This part carries a rotating air cylinder behind a belt pulley; 40 are made a year. The cylinder must be removable from the pulley with ordinary spanners, working from the side.

The cylinder offers a 70 mm locating bore and four M8 threads on a 93 mm circle, the first at 42 degrees. The pulley offers a 72 mm locating bore and six M6 on 97 mm, the first at 12 degrees. Both faces are 115 mm in diameter. Inside, a 25 mm rod and a nut 27.7 mm across its corners slide along the axis. In the cylinder's locating bore, the heads of four screws on a 51 mm circle end 5 mm below the face.

The clamp pulls the joint apart with 7 kN at most. All of it turns at 4,000 rpm and overhangs the spindle's bearings, so weight matters. The rotor's rear balancing weights must also find their place here. Surroundings: oil mist and belt dust.

Side access suggests a spool: two flanges with the screws put in from between them. The flanges are 115 mm across and 12.5 mm thick, and the gap is 38 mm. At two angles an M6 lies opposite an M8. There the M6 x 25 with its head needs 29 mm, and the M8 head takes 5.3, so 3.7 mm is left.

The 68 mm neck leaves room round the hexagon heads. With its 40 mm bore it has 2,375 mm² of section, so 7 kN makes only 3 MPa. That allows 6061 aluminium, which keeps the overhung weight down. The bore clears the nut by 6 mm all round.

Spigots of 69.99 and 71.99 mm, each 4 mm long, centre the two neighbours. The one in the cylinder ends 1 mm short of the screw heads there. Six M10 holes between the pulley's screws take set screws for balancing. The spool is turned from bar, and each flange is drilled from its own side.

CAD program (build123d, mm):

```python
"""Adapter."""

from build123d import *

EDGE = 0.5  # broken edge
REGISTER = 0.01  # play, on the diameter, of the spigots that centre the turning pieces on each other
CLEAR = {4: 4.5, 5: 5.5, 6: 6.6, 8: 9, 10: 11, 12: 13.5}
PULLEY_SCREW = (6, 25)
CYLINDER_SCREW = (8, 25)
REAR_TRIM = (10, 10)
TRIM_HOLES = 6
FLANGE_D = 115
PULLEY_RECESS_D = 72
PULLEY_CIRCLE, PULLEY_SCREWS, PULLEY_START = 97, 6, 12
ADAPTER_L, ADAPTER_FLANGE_T, ADAPTER_NECK_D, ADAPTER_R = 63, 12.5, 68, 2
ADAPTER_BORE, ADAPTER_SPIGOT = 40, 4
CYLINDER_CIRCLE, CYLINDER_SCREWS, CYLINDER_START = 93, 4, 42
GLAND_D = 70
UP = (Align.CENTER, Align.CENTER, Align.MIN)
CUT = Mode.SUBTRACT


def half_section(*corners):
    """Half the section of a turned piece. A corner is (diameter, z); a third value chamfers it or, if negative, rounds it."""
    with BuildSketch(Plane.XZ) as section:
        Polygon(*[(d / 2, z) for d, z, *_ in corners], align=None)
        for d, z, size in (corner for corner in corners if len(corner) == 3):
            corner = section.vertices().sort_by_distance((d / 2, z, 0))[0]
            chamfer(corner, size) if size > 0 else fillet(corner, -size)
    return section.sketch


def spaced(count, start=0):
    return [start + 360 * k / count for k in range(count)]


def on_circle(d, angles, z, way=Location()):
    """Places on a bolt circle."""
    return [Rot(0, 0, angle) * Pos(d / 2, 0, z) * way for angle in angles]


REAR_TRIM_ANGLES = spaced(TRIM_HOLES, PULLEY_START + 180 / PULLEY_SCREWS)

inner, end = ADAPTER_L - ADAPTER_FLANGE_T, ADAPTER_L + ADAPTER_SPIGOT
with BuildPart() as adapter:
    revolve(half_section(
        (ADAPTER_BORE, -ADAPTER_SPIGOT, EDGE), (GLAND_D - REGISTER, -ADAPTER_SPIGOT, EDGE), (GLAND_D - REGISTER, 0), (FLANGE_D, 0, EDGE), (FLANGE_D, ADAPTER_FLANGE_T, EDGE),
        (ADAPTER_NECK_D, ADAPTER_FLANGE_T, -ADAPTER_R), (ADAPTER_NECK_D, inner, -ADAPTER_R), (FLANGE_D, inner, EDGE), (FLANGE_D, ADAPTER_L, EDGE),
        (PULLEY_RECESS_D - REGISTER, ADAPTER_L), (PULLEY_RECESS_D - REGISTER, end, EDGE), (ADAPTER_BORE, end, EDGE)), Axis.Z)
    with PolarLocations(CYLINDER_CIRCLE / 2, CYLINDER_SCREWS, CYLINDER_START):
        Cylinder(CLEAR[CYLINDER_SCREW[0]] / 2, ADAPTER_FLANGE_T, align=UP, mode=CUT)
    with Locations(*on_circle(PULLEY_CIRCLE, spaced(PULLEY_SCREWS, PULLEY_START), inner)):
        Cylinder(CLEAR[PULLEY_SCREW[0]] / 2, ADAPTER_FLANGE_T, align=UP, mode=CUT)
    with Locations(*on_circle(PULLEY_CIRCLE, REAR_TRIM_ANGLES, inner)):
        Cylinder(REAR_TRIM[0] / 2, ADAPTER_FLANGE_T, align=UP, mode=CUT)

result = adapter.part
```
